The surgeon's thumb sets suction on a shaver handpiece with this part. Take the valve's axis and the housing's mid-plane as datum.

1. It turns a valve barrel whose end key is 8 x 5 mm, corners 1.5 mm, from 6.5 to 8 mm off mid-plane, long side square to the lever. A 3.15 mm stub goes on to 10.8 mm. The barrel is 316 steel.
2. It swings in a recess of 7.25 mm radius with its floor 6.5 mm off mid-plane, whose sides rise outward at 38° from upright. The housing's side is 12.3 mm off mid-plane at its widest, 13 mm below the valve's axis, and leans in to 9.4 mm level with that axis.
3. A separate arm sits on the far side, its inner face 6.6 mm off mid-plane. The thumb should find one surface across both.
4. It must stop at 26° behind upright and 43.5° ahead. The housing's crown is 8.8 mm above the axis at its highest, 7.7 mm at 8.4 mm behind it and 4.8 mm at 10.3 mm ahead.
5. Thumb load is up to 100 N. Wet gloves, steam at 134 °C.
6. 2,000 a year.

The thumb's surface and the stops can be one feature: a bridge across the housing's crown. Its underside lies 10.6 mm from the axis and clears the crown by about 1.8 mm when upright. At each end of the swing one of its lower corners meets the housing, so the housing, not the barrel, takes the twist of a thumb on this arm.

The bridge ends 6.5 mm beyond mid-plane, 0.1 mm short of the other arm. The tip is 15 mm from the axis and 5.6 mm wide.

The arm has a 7.1 mm radius round the axis and tapers to the tip, which keeps it clear of the recess's sides. Its inner face runs 0.1 mm off the floor. Outside it is domed to 11 mm, so it stands 1.6 mm proud of the side level with the axis but stays within the housing's greatest width.

I mill it from 316, then tumble and passivate it. The pocket has 0.08 mm of play on the key and 1.5 mm corners that a cutter can make. The stub enters a 3.2 mm through-hole and is laser-welded at the outside.

The part in CadQuery (millimetres):

```python
"""Lever."""

from math import asin, cos, degrees, hypot, radians, sin
import cadquery as cq

LEVER_R, LEVER_L, LEVER_TIP_W, LEVER_CORNER, BRIDGE_Y = 7.1, 15, 5.6, 0.8, 10.6
ARM_Z, DOME_Z, DOME_R = 6.6, 11, 36
KEY_L, KEY_W, KEY_R, KEY_H, KEY_PLAY = 8, 5, 1.5, 1.4, 0.08
BRIDGE_END = ARM_Z - 0.1  # the arms bear on the ends of the keys only
STUB_HOLE = 3.2


def polar(r, angle):
    return r * cos(radians(angle)), r * sin(radians(angle))


corner_x = LEVER_TIP_W / 2
corner_r = hypot(corner_x, LEVER_L)
flank_x, flank_y = polar(LEVER_R, degrees(asin(LEVER_R / corner_r) - asin(corner_x / corner_r)))

dome = (
    cq.Workplane("XY")
    .sphere(DOME_R)
    .rotate((0, 0, 0), (0, 1, 0), 90)
    .translate((0, 0, DOME_Z - DOME_R))
)

# space below the arm, up to the bridge
below_arm = cq.Workplane("XY", origin=(0, BRIDGE_Y - 2 * LEVER_L, -BRIDGE_END)).box(
    2 * LEVER_L, 2 * LEVER_L, BRIDGE_END + ARM_Z, centered=(True, False, False)
)

key = (
    cq.Workplane("XY", origin=(0, 0, ARM_Z))
    .rect(KEY_L + KEY_PLAY, KEY_W + KEY_PLAY)
    .extrude(KEY_H)
    .edges("|Z")
    .fillet(KEY_R)
)

stub = cq.Workplane("XY").circle(STUB_HOLE / 2).extrude(2 * DOME_Z)

result = (
    cq.Workplane("XY", origin=(0, 0, -BRIDGE_END))
    .moveTo(flank_x, flank_y)
    .lineTo(corner_x, LEVER_L)
    .lineTo(-corner_x, LEVER_L)
    .lineTo(-flank_x, flank_y)
    .threePointArc((0, -LEVER_R), (flank_x, flank_y))
    .close()
    .extrude(BRIDGE_END + ARM_Z + DOME_Z)
    .edges("|Z and >Y")
    .fillet(LEVER_CORNER)
    .intersect(dome)
    .cut(below_arm)
    .cut(key)
    .cut(stub)
)
```
